Design one blade of the sprayer's axial fan. Eight go on each impeller, so 1,600 a year.

Measure radii from the shaft. The blade is fixed to a cast aluminium rim of 100 mm radius, at 14° to the plane of rotation, and runs in a duct of 353 mm radius. Keep at least 3 mm of running gap. Guard spokes lie 49 mm to one side of the blade's middle plane and 71 mm to the other.

At 2,000 rpm the eight together should move about 10,000 m³/h. Take the air load on one blade as 25 N, acting 130 mm out from the rim. Drops of spray and grit come through with the air. All eight must weigh nearly the same, since the impeller is balanced afterwards.

Cast or moulded blades would need tooling. A flat laser-cut blank gives eight equal weights without any, so I use 4 mm 5052-H32 sheet, which bends and welds well and resists the wet.

One bend along the blade, 7° to each side of the middle, gives the camber and stiffens it. The chord grows from 70 mm at the root to 90 mm at the tip. Both ends are cut as arcs that follow rim and duct at the 14° setting; the tip runs at 349 mm, 4 mm from the duct.

A blade weighs about 0.21 kg with its centre at 230 mm, so it pulls 0.2135 × 0.23 × 209² = 2.15 kN. On the 70 × 4 mm root that is 8 MPa. The air adds 25 × 130 / 187 = 17 MPa, counting the root as flat. That leaves a wide margin for the softened metal beside the weld.

CAD program (CadQuery, mm):

```python
"""Blade. x runs out from the shaft, y along the chord; one bend gives the camber."""

from math import cos, radians, sin, sqrt, tan
import cadquery as cq

DRUM_R = 355
DRUM_T = 2
IMPELLER_R = 100
TIP_GAP = 4
BLADE_T = 4
BLADE_PITCH = 14
BLADE_CAMBER = 7
ROOT_CHORD, TIP_CHORD = 70, 90  # at 2000 rpm the blades take 11.5 N m and blow 10,000 m3/h out at 25 m/s
BEND_R = 8  # inside radius


def both_sides(half):
    """A symmetric outline from its +x half."""
    return half + [(-c[0], *c[1:]) for c in reversed(half) if c[0]]


drop, pitch = tan(radians(BLADE_CAMBER)), radians(BLADE_PITCH)


def on_circle(r, y, pick):
    return sqrt(r * r - pick((y * cos(pitch) - (z - abs(y) * drop) * sin(pitch)) ** 2 for z in (-BLADE_T / 2, BLADE_T / 2))), y


root = [on_circle(IMPELLER_R + 0.1, y, min) for y in (-ROOT_CHORD / 2, 0, ROOT_CHORD / 2)]
tip = [on_circle(DRUM_R - DRUM_T - TIP_GAP, y, max) for y in (TIP_CHORD / 2, 0, -TIP_CHORD / 2)]

half_t = BLADE_T / 2 / cos(radians(BLADE_CAMBER))  # half the thickness, measured along z
upper = both_sides([(80, half_t - 80 * drop), (0, half_t)])
lower = both_sides([(80, -half_t - 80 * drop), (0, -half_t)])

sheet = (
    cq.Workplane("YZ")
    .polyline(upper + lower[::-1])
    .close()
    .extrude(DRUM_R)
    .edges(">Z")
    .fillet(BEND_R + BLADE_T)
    .edges(cq.selectors.NearestToPointSelector((DRUM_R / 2, 0, -half_t)))
    .fillet(BEND_R)
)

outline = (
    cq.Workplane("XY")
    .moveTo(*root[0])
    .threePointArc(root[1], root[2])
    .lineTo(*tip[0])
    .threePointArc(tip[1], tip[2])
    .close()
    .extrude(20, both=True)
)

result = sheet.intersect(outline)
```
